We need the outer body of a drive bay that is screwed into a computer's 5.25-inch slot; 20,000 a year. It closes the bottom and both sides, and carries about 2 kg with a drive inside.

Datum: middle of the front face, x right, y rearward, z up. The slot takes 146.05 mm of width, and nothing may stand out of the sides. Its M3 screws enter at y 52.4 and 131.6: at the sides at z -10.55 and 1.25, and from below at x ±69.85. The base is at z -20.55.

Inside, two guide rails have outer faces at x ±71.2, from z 4 upward, with M3 threads at y 40 and 181, z 8. Their tops are at z 20.55. The front moulding ends at y 5 and has pilot holes for 2.5 mm screws above the floor at x ±40, y 16. The rear panel's outside is at y 205. Dry indoor air; it should also screen the drive.

A floor and two sides in one piece make a U, 146 mm wide, from 1 mm galvanised steel. It screens, needs no later finish and suits a progressive die at 20,000 a year.

One millimetre holds only two M3 threads, so the side holes get drawn collars, which double the thread to 2 mm. The bottom holes can't have them. Their edges lie at x 71.35 and the bend begins at 71, so they are drilled and tapped after bending. Two threads remain there: 0.5 Nm at most.

The rails' faces stand 0.8 mm inside the walls. Dimples 0.8 mm deep bridge that gap and also sink the 0.6 mm heads of the wafer screws, so the sides stay clear for the slot. The two floor screws for the front moulding are countersunk for the same reason. Notches at the lower edges leave a tab at each bottom hole. The walls stop at z 19.55, 1 mm below the rails' tops.

CAD program (FreeCAD, mm):

```python
"""Chassis."""

import FreeCAD as App
import Part
from FreeCAD import Vector

WIDTH, HEIGHT, DEPTH = 146, 41.1, 205
SIDE, TOP = WIDTH / 2, HEIGHT / 2
SHEET, BEND = 1, 1  # thickness and inside radius
CORNER = SHEET + BEND
WALL_TOP = TOP - SHEET
BEZEL_D = 5
BAY_Y = [BEZEL_D + 47.4 + step for step in (0, 79.2)]  # SFF-8551 mounting holes, M3, from the bezel's back
BAY_Z = (10 - TOP, 21.8 - TOP)
BAY_X = 139.7 / 2
NOTCH_L, NOTCH_H, TAB_L, TAB_H = 10.5, 4.8, 6.5, 2.2
SIDE_SCREW_Y, SIDE_SCREW_Z = (40, 181), 8
DIMPLE_D, DIMPLE_H = 6.2, 0.8
M3, CLEAR, SINK_HOLE, SINK_D, COLLAR_H = 3, 3.2, 3.4, 4.8, 1
LUG_SCREW_Y = 16
LOWER_LUG_X = 40
SIDES = (-1, 1)

# (y, z) on the side walls
CHASSIS_TAPS = [(y, z) for y in BAY_Y for z in BAY_Z]
SIDE_SCREWS = [(y, SIDE_SCREW_Z) for y in SIDE_SCREW_Y]
# (y, x) on the underside
BOTTOM_SCREWS = [(LUG_SCREW_Y, s * LOWER_LUG_X) for s in SIDES]
BOTTOM_TAPS = [(y, s * BAY_X) for s in SIDES for y in BAY_Y]  # too near the bend for a collar, and tapped after bending


def rounded_block(width, height, bottom, radius):
    """Block behind the bezel, its two long lower edges rounded."""
    length = DEPTH - BEZEL_D
    block = Part.makeBox(width, length, height, Vector(-width / 2, BEZEL_D, bottom))
    edges = [e for e in block.Edges if e.BoundBox.YLength > length / 2 and e.CenterOfMass.z < 0]
    return block.makeFillet(radius, edges)


# the bent sheet
inside = rounded_block(WIDTH - 2 * SHEET, HEIGHT, SHEET - TOP, BEND)
chassis = rounded_block(WIDTH, WALL_TOP + TOP, -TOP, CORNER).cut(inside)

for s in SIDES:
    # notches round the tabs for the bay's bottom screws; the tabs follow the bend
    x = s * (SIDE - SHEET / 2) - CORNER
    for y in BAY_Y:
        notch = Part.makeBox(2 * CORNER, NOTCH_L, NOTCH_H, Vector(x, y - NOTCH_L / 2, -TOP))
        tab = Part.makeBox(2 * CORNER, TAB_L, TAB_H, Vector(x, y - TAB_L / 2, -TOP))
        chassis = chassis.cut(notch.cut(tab))

    # drawn collars, tapped M3
    inwards = Vector(-s, 0, 0)
    for y, z in CHASSIS_TAPS:
        collar = Part.makeCylinder((M3 + SHEET) / 2, COLLAR_H, Vector(s * (SIDE - SHEET), y, z), inwards)
        chassis = chassis.fuse(collar)

    # dimples, pressed inwards
    for y, z in SIDE_SCREWS:
        dimple = Part.makeCone(
            DIMPLE_D / 2 + DIMPLE_H,
            DIMPLE_D / 2,
            DIMPLE_H,
            Vector(s * (SIDE - SHEET), y, z),
            inwards,
        )
        chassis = chassis.fuse(dimple).cut(dimple.translated(Vector(s * SHEET, 0, 0)))

# holes through both side walls
for points, diameter in ((CHASSIS_TAPS, M3), (SIDE_SCREWS, CLEAR)):
    for y, z in points:
        hole = Part.makeCylinder(diameter / 2, 2 * WIDTH, Vector(-WIDTH, y, z), Vector(1, 0, 0))
        chassis = chassis.cut(hole)

# holes in the bottom, from below
for points, diameter in ((BOTTOM_TAPS, M3), (BOTTOM_SCREWS, SINK_HOLE)):
    for y, x in points:
        chassis = chassis.cut(Part.makeCylinder(diameter / 2, 2 * SHEET, Vector(x, y, -TOP)))
for y, x in BOTTOM_SCREWS:
    # 90 degree countersink
    chassis = chassis.cut(Part.makeCone(SINK_D / 2, 0, SINK_D / 2, Vector(x, y, -TOP)))

result = chassis.removeSplitter()
Part.show(result)
```
